A drive belt's two ends are fixed under a carriage, and each needs a sliding piece that grips and tensions it. Heights are in mm below the roof of the carriage's T-slot.

- T-slot: 70.4 wide for the first 4.7, then 65 wide and open below. The carriage's underside is at 9.7, the beam at 30.2.
- Belt: 30 wide, back upwards at 4.3, pitch line at 5.4.
- A toothed clamp plate presses the belt up from below: 48 wide and 45 long, with a rib 30 wide and 5.6 high, and M4 threads at (±19, ±11). The belt's back, 1.6 thick, is to be squeezed by 0.2.
- A fixed block further in has M5 threads at ±26 across, at 6.2. Tension is set from the carriage's end.
- Set screws press down from the roof to lock it.
- Belt pull: up to 1,650 N. 400 a year.

The slot gives the section: a T, 70 mm over its lips and 64.6 mm below, with 0.2 mm of play at each side. I mill it from aluminium, 45 mm long to match the clamp plate.

From below, a channel 30.6 mm wide takes the belt. A shallow step 48.4 mm wide seats the clamp plate 7 mm under the channel's roof. The 5.6 mm rib then leaves 1.4 mm for the 1.6 mm belt back, which gives the squeeze with metal on metal. Four countersunk M4 screws from above keep the top flush, so it slides.

Two M5 screws run lengthwise to the fixed block, with their heads sunk at the belt's entry end, where a key reaches them. They lie only 0.8 mm from the belt's pitch line, so the pull hardly tilts the holder. At 1,650 N each screw carries 825 N, or 58 MPa.

The part in FreeCAD (millimetres):

```python
"""Belt holder. The belt comes in at +y. z = 0 is the holder's underside, 12.7 mm below the roof of the T-slot, and z points up."""

from math import pi
import FreeCAD as App
import Part
from FreeCAD import Vector

CLEARANCE = {4: 4.5, 5: 5.5, 6: 6.6, 8: 9}
COUNTERBORE = {5: 9, 6: 10.5, 8: 14}
SINK_D = 9.4
BELT_PITCH = 5
BELT_W = 30
BELT_BACK = 1.6
TEETH = 40
LEAD = TEETH * BELT_PITCH
PITCH_R = LEAD / (2 * pi)
PULLEY_R = PITCH_R - 0.57
BELT_R = PULLEY_R + BELT_BACK
AXIS_Z = 54
CHANNEL_W, CHANNEL_DEPTH = BELT_W + 0.6, 7
CLAMP_W = 48
CLAMP_TEETH = 9
CLAMP_L = CLAMP_TEETH * BELT_PITCH
CLAMP_SCREW_X = 19
CLAMP_SCREW_Y = 11
HOLDER_W, HOLDER_H, HOLDER_LIP_W, HOLDER_LIP_H, HOLDER_Z = 64.6, 12.5, 70, 4.5, 78.5
HOLDER_ROOF = AXIS_Z + BELT_R - HOLDER_Z
SLOT_PLAY = 0.2
TENSION_X = 26
TENSION_Z = 6.5
TENSION_SINK = 5.2
DOWN = Vector(0, 0, -1)
SIDES = (-1, 1)


def box(width, length, height, z=0):
    return Part.makeBox(width, length, height, Vector(-width / 2, -length / 2, z))


def hole(d, depth, position, direction):
    return Part.makeCylinder(d / 2, depth, position, direction)


def mouth(d, size, position, direction):
    return Part.makeCone(d / 2 + size, d / 2, size, position, direction)


def counterbored_hole(m, sink, depth, position, direction):
    return [hole(CLEARANCE[m], depth, position, direction),
            hole(COUNTERBORE[m], sink, position, direction)]


def countersunk_hole(depth, position, direction):
    return [hole(CLEARANCE[4], depth, position, direction),
            mouth(CLEARANCE[4], (SINK_D - CLEARANCE[4]) / 2, position, direction)]


CLAMP_HOLES = [(sx * CLAMP_SCREW_X, sy * CLAMP_SCREW_Y) for sx in SIDES for sy in SIDES]


def slider_features(length):
    """The T-section that slides under the open carriage, with the channel for the belt."""
    body = box(HOLDER_W, length, HOLDER_H)
    lip = box(HOLDER_LIP_W, length, HOLDER_LIP_H, HOLDER_H - HOLDER_LIP_H)
    channel = box(CHANNEL_W, length, HOLDER_ROOF)
    return body.fuse(lip).removeSplitter().cut(channel)


holder = slider_features(CLAMP_L)
holder = holder.cut(box(CLAMP_W + 2 * SLOT_PLAY, CLAMP_L, HOLDER_ROOF - CHANNEL_DEPTH))
for x, y in CLAMP_HOLES:
    for tool in countersunk_hole(HOLDER_H, Vector(x, y, HOLDER_H), DOWN):
        holder = holder.cut(tool)
for s in SIDES:
    position = Vector(s * TENSION_X, CLAMP_L / 2, TENSION_Z)
    for tool in counterbored_hole(5, TENSION_SINK, CLAMP_L, position, Vector(0, -1, 0)):
        holder = holder.cut(tool)

result = holder.removeSplitter()
Part.show(result)
```
